This wall closes one side of a sealed IP65 robot housing and carries the arm's shoulder drive, which slips at 8 N m. From the shoulder axis, x forward, z up, depth from outside, the housing spans x -219 to 25, z -35 to 25, with round ends; at the drive its opening ends at x 19.5, z -33 and 20, with front corners of radius 27.4 below and 25 above, and a pad rises to z -30 from x -24 to -16; a 1 mm gasket, squeezed to 0.8 by metal stops at the screws, lies 2 deep; M2.5 screws sit at (22.3, -5), (-216.5, -5), z 22.5 with x -184, -143, -102, -61, -20, and z -32.5 with x -184, -137, -98, -59, -20. It takes a cartridge (26 pilot, 39 flange, O-ring, three M3 on 33 from 105°), a worm block 8 deep (M3 at (-19.7, -3.9), (-26, -23.3)), sensor (M2.5 at ±(12.5, -14.9)), board 8 deep (M2.5 at x -194, -110, z -22, 12), cord clips (M3 at (-40, 1), (-77, 14)) and gland (M8 x 0.75 at (-69, -21)); 400 yearly.

Most of this wall only seals; its front end carries a drive. So I mill it from 6061-T6 plate as a 2 mm skin with an 8 mm nose, then anodise it.

The thick nose, about 51 x 50 mm, is a spigot that enters the housing with 0.05 mm of play. It places the drive, but doesn't take its torque: friction under the twelve M2.5 screws holds that before the play is used up. Their distances from their common middle add up to 835 mm, so 8 N m asks about 10 N of each. At a friction of 0.15 that takes a preload of 64 N, and an M2.5 screw gives over 500 N. The same block of metal holds cartridge and worm block, so their distance is set in one clamping.

The 26 mm bore has a 0.5 mm lead-in that spares the O-ring. The worm block's screws are countersunk, because the cartridge's flange covers part of one of them. Posts 6 mm high lift the board to its depth. Bosses behind the cord clips keep their threads blind, so water can't follow them in, and another thickens the skin to 4.5 mm for the gland's thread. The five M3 screws of cartridge and worm block do pass through the wall, outside the O-ring, and would let water in. So I have them fitted with thread sealant: on the threads of the cartridge's three, and under the countersunk heads of the worm block's two, whose threads lie behind the wall. These two go in first, before the flange covers part of one. The gland's thread passes through as well, and gets the same sealant.

CAD program (CadQuery, mm):

```python
"""Housing cover. Its thick nose is a spigot in the housing's room, and carries the shoulder's cartridge and worm unit.
x is forward, y outward and z up; the shoulder axis meets the cover's outside at (94, 36, 129)."""

import math
import cadquery as cq

LEAD_IN = 0.5  # chamfers the nose, and lets the cartridge's O-ring into the bore uncut
BIG_PILOT = 26
BIG_PCD = 33
BIG_TURN = 15
SENSOR_HOLES = 39
KIT_BOARD_X = -58
KIT_BOARD_HOLES = (84, 34)
KIT_BOARD_Y = 28
PIVOT_X = 89
PIVOT_Z = 124
HOUSING_R = 30
HOUSING_TAIL = -95
LEFT_Y = 36
KIT_WALL = 2
SHOULDER_X, SHOULDER_Z, SPIGOT_REAR, SPIGOT_PLAY = 94, 129, 62, 0.05  # the cover's spigot fits the nose of the room
FLOOR_PADS = (-4, 35, 74)
COVER_SCREWS = [(116.3, 124), (-122.5, 124), *((x, 151.5) for x in range(-90, 75, 41)), *((x, 96.5) for x in (-90, -43, *FLOOR_PADS))]
ARM_LEAD = (25, 108)
GUIDE_SCREWS = [(54, 130), (17, 143)]
WORM_PD = 10
WORM_TILT = 18
HEAVY_M = 1
HEAVY_Z = 30
HEAVY_CD = (WORM_PD + HEAVY_M * HEAVY_Z) / 2
BLOCK_T = 22
BLOCK_SCREW = (17.5, 10.2)
SPIGOT_T = 8
SHOULDER_MID = SPIGOT_T + BLOCK_T / 2  # from the cover's outside
SENSOR_TURN = 50
PITCH = {2: 0.4, 2.5: 0.45, 3: 0.5, 4: 0.7, 5: 0.8, 6: 1}
CLEAR = {2: 2.4, 2.5: 2.9, 3: 3.4, 4: 4.5}
PY = -1  # outward, against the normal of the XZ plane
NY = 1


def polar(r, degrees):
    return r * math.cos(math.radians(degrees)), r * math.sin(math.radians(degrees))


FLANGE_TURNS = (90, 210, 330)


def at_y(y):
    """A workplane for (x, z) sketches; its normal is -y."""
    return cq.Workplane("XZ", origin=(0, y, 0))


def bore(part, d, depth, way, y, spots):
    return part.copyWorkplane(at_y(y)).pushPoints(spots).circle(d / 2).cutBlind(way * depth)


def boss(part, d, height, y, spots):
    return part.copyWorkplane(at_y(y)).pushPoints(spots).circle(d / 2).extrude(height)


def tap(part, d, depth, way, y, spots):
    """Blind tapped holes, their tap drill two pitches deeper."""
    part = bore(part, d, depth, way, y, spots)
    return bore(part, d - PITCH[d], depth + 2 * PITCH[d], way, y, spots)


def cone(part, wide, narrow, y, spots):
    """Countersinks of 90 degrees."""
    sink = cq.Solid.makeCone(wide / 2, narrow / 2, (wide - narrow) / 2)
    return part.copyWorkplane(at_y(y)).pushPoints(spots).cutEach(lambda loc: sink.moved(loc), True)


def sunk(part, d, depth, y, spots):
    """Clearance holes for ISO 10642 screws."""
    part = bore(part, CLEAR[d], depth, NY, y, spots)
    return cone(part, 2.24 * d, CLEAR[d], y, spots)


def corners_of(size, x=0, y=0):
    return [(x + i * size[0] / 2, y + j * size[1] / 2) for i in (-1, 1) for j in (-1, 1)]


HOUSING_Z = PIVOT_Z - HOUSING_R
HOUSING_TOP = PIVOT_Z + HOUSING_R
KIT_BOARD_POSTS = corners_of(KIT_BOARD_HOLES, KIT_BOARD_X, PIVOT_Z)
LEFT_FLANGE = [(SHOULDER_X + x, SHOULDER_Z + z) for x, z in (polar(BIG_PCD / 2, a + BIG_TURN) for a in FLANGE_TURNS)]
SHOULDER_POSTS = [(SHOULDER_X + x, SHOULDER_Z + z) for x, z in (polar(SENSOR_HOLES / 2, a - SENSOR_TURN) for a in (0, 180))]
SHOULDER_UNIT = (
    cq.Location((SHOULDER_X, LEFT_Y - SHOULDER_MID, SHOULDER_Z))
    * cq.Location((0, 0, 0), (0, 1, 0), WORM_TILT)
    * cq.Location((0, 0, 0), (0, 0, 1), 180)
    * cq.Location((0, 0, -HEAVY_CD))
)
BLOCK_HOLES = [(BLOCK_SCREW[0], side * BLOCK_SCREW[1]) for side in (-1, 1)]

ROOM_FRONT, ROOM_ROOF, ROOM_PAD = PIVOT_X + 24.5, HOUSING_TOP - 5, HOUSING_Z + 5

inside, face, play = LEFT_Y - KIT_WALL, LEFT_Y - SPIGOT_T, SPIGOT_PLAY

spigot_front, spigot_floor, spigot_roof = ROOM_FRONT - play, ROOM_PAD + play, ROOM_ROOF - play
spigot = (
    at_y(inside)
    .center((SPIGOT_REAR + spigot_front) / 2, (spigot_floor + spigot_roof) / 2)
    .rect(spigot_front - SPIGOT_REAR, spigot_roof - spigot_floor)
    .extrude(inside - face)
    .edges("|Y and <X").fillet(4)
    .edges("|Y and >X and <Z").fillet(24.4)
    .edges("|Y and >X and >Z").fillet(25)
    .faces("<Y").edges().chamfer(LEAD_IN)
)

cover = (
    at_y(LEFT_Y)
    .center((HOUSING_TAIL + PIVOT_X) / 2, PIVOT_Z)
    .slot2D(PIVOT_X - HOUSING_TAIL + 2 * HOUSING_R, 2 * HOUSING_R)
    .extrude(KIT_WALL)
    .union(spigot)
)
cover = boss(cover, 6, inside - KIT_BOARD_Y, inside, KIT_BOARD_POSTS)
cover = tap(cover, 2.5, 5.2, PY, KIT_BOARD_Y, KIT_BOARD_POSTS)
cover = bore(cover, BIG_PILOT, SPIGOT_T, NY, LEFT_Y, [(SHOULDER_X, SHOULDER_Z)])
cover = cone(cover, BIG_PILOT + 2 * LEAD_IN, BIG_PILOT, LEFT_Y, [(SHOULDER_X, SHOULDER_Z)])
cover = bore(cover, 3, SPIGOT_T, NY, LEFT_Y, LEFT_FLANGE)  # M3, right through: sealant on the screws' threads
block_spots = [(SHOULDER_UNIT * cq.Location((x, -SHOULDER_MID, z))).toTuple()[0] for x, z in BLOCK_HOLES]
cover = sunk(cover, 3, SPIGOT_T, LEFT_Y, [(x, z) for x, _, z in block_spots])  # sealant under the screws' heads
cover = tap(cover, 2.5, 5.2, PY, face, SHOULDER_POSTS)
cover = bore(cover, CLEAR[2.5], KIT_WALL, NY, LEFT_Y, COVER_SCREWS)
cover = boss(cover, 7, 5.5, inside, GUIDE_SCREWS)
cover = tap(cover, 3, 4.8, NY, LEFT_Y, GUIDE_SCREWS)
cover = boss(cover, 13, 2.5, inside, [ARM_LEAD])
cover = bore(cover, 8, KIT_WALL + 2.5, NY, LEFT_Y, [ARM_LEAD])  # M8 x 0.75, sealant on the gland's thread

result = cover
```
